A gear motor charges a breaker's closing spring through a ratchet wheel. Two lobes on its shaft each move a connecting piece up and down, and each piece pushes a pawl. The same piece serves both lobes.

- Lobe: hardened and tempered steel, Ø30.94, 7.4 mm wide between its shoulders, 5.5 mm off the shaft's centre, 75 rpm.
- Pawl: hinged on a Ø8 pin, 130 mm above the lobe's centre. Its fork has a gap of 7.4 mm and is open to 10 mm above the pin.
- Guide: a fixed Ø8 pin, 107 mm above the motor shaft, must keep the piece upright while it rises, falls and tilts.
- Push on the pawl: up to 1760 N. That is the 109 N m needed at the wheel, on a lever of 62 mm.
- Greased at assembly; about 13 turns for each charge.
- 800 a year.

The large eye turns on a steel lobe under load, so the whole strap is made of bronze CuSn12 and needs no separate bush. The eye's pressure is only 1760 / (31 × 7) = 8 MPa. At 800 a year it is milled from flat bar, and the eye is bored to 31 mm.

Its thickness of 7 mm leaves 0.4 mm of play both between the lobe's shoulders and in the pawl's fork. On the Ø8 pawl pin it gives 1760 / (8 × 7) = 31 MPa.

The guide pin runs in a slot 8.1 mm wide. It is long enough for the 11 mm stroke with 1 mm to spare at each end. Round the slot the shank widens from 18 to 24 mm, so 111 mm² remain beside it, at 16 MPa.

The upper end has a radius of 9 mm and so clears the bottom of the fork by 1 mm.

CAD program (FreeCAD, mm):

```python
"""Eccentric strap."""

from math import sqrt
import FreeCAD as App
import Part
from FreeCAD import Vector

throw = 5.5
lobe_d = 31
strap_l = 130
strap_guide = 107
pawl_t = 7
pawl_pin_d = 8
Y = Vector(0, 1, 0)

eye_r = (lobe_d + 12) / 2
rod_r = 9
guide_r = 12
blend_r = 10


def line(a, b):
    return Part.LineSegment(a, b).toShape()


def arc(centre, a, b):
    """The shorter arc from a to b."""
    middle = ((a - centre) + (b - centre)).normalize() * (a - centre).Length
    return Part.Arc(a, centre + middle, b).toShape()


def disc(d, z):
    return Part.makeCylinder(d / 2, pawl_t + 2, Vector(0, -pawl_t / 2 - 1, z), Y)


def lever(r, low, high):
    """Two round ends and their tangents."""
    a1, a2 = Vector(r, 0, low), Vector(-r, 0, low)
    b1, b2 = Vector(r, 0, high), Vector(-r, 0, high)
    return Part.Wire([Part.Arc(a1, Vector(0, 0, low - r), a2).toShape(), line(a2, b2),
                      Part.Arc(b2, Vector(0, 0, high + r), b1).toShape(), line(b1, a1)])


def blended(side, z, r, up):
    """Rounds the inside corner between a round at height z and the rod, as a cutter leaves it.

    Gives the end on the round, the end on the rod and the arc."""
    x = rod_r + blend_r
    middle = Vector(0, 0, z)
    centre = Vector(side * x, 0, z + up * sqrt((r + blend_r) ** 2 - x ** 2))
    on_round = middle + (centre - middle) * (r / (r + blend_r))
    on_rod = Vector(side * rod_r, 0, centre.z)
    return on_round, on_rod, arc(centre, on_round, on_rod)


low, high = strap_guide - throw - 1, strap_guide + throw + 1

edges = []
eye_ends = []
rod_ends = []
for side in (1, -1):
    eye, neck_low, eye_blend = blended(side, 0, eye_r, 1)
    guide_low, neck_high, low_blend = blended(side, low, guide_r, -1)
    guide_high, tip_low, high_blend = blended(side, high, guide_r, 1)
    flat_low, flat_high = Vector(side * guide_r, 0, low), Vector(side * guide_r, 0, high)
    tip_high = Vector(side * rod_r, 0, strap_l)
    edges += [
        eye_blend,
        line(neck_low, neck_high),
        low_blend,
        arc(Vector(0, 0, low), guide_low, flat_low),
        line(flat_low, flat_high),
        arc(Vector(0, 0, high), flat_high, guide_high),
        high_blend,
        line(tip_low, tip_high),
    ]
    eye_ends.append(eye)
    rod_ends.append(tip_high)
edges.append(Part.Arc(eye_ends[0], Vector(0, 0, -eye_r), eye_ends[1]).toShape())
edges.append(Part.Arc(rod_ends[0], Vector(0, 0, strap_l + rod_r), rod_ends[1]).toShape())

outline = Part.Face(Part.Wire(Part.sortEdges(edges)[0]))
part = outline.translated(Y * (-pawl_t / 2)).extrude(Y * pawl_t)

slot = Part.Face(lever(4.05, low, high)).translated(Y * (-pawl_t / 2 - 1)).extrude(Y * (pawl_t + 2))
part = part.cut(disc(lobe_d, 0))
part = part.cut(slot)
part = part.cut(disc(pawl_pin_d, strap_l))

result = part
Part.show(result)
```
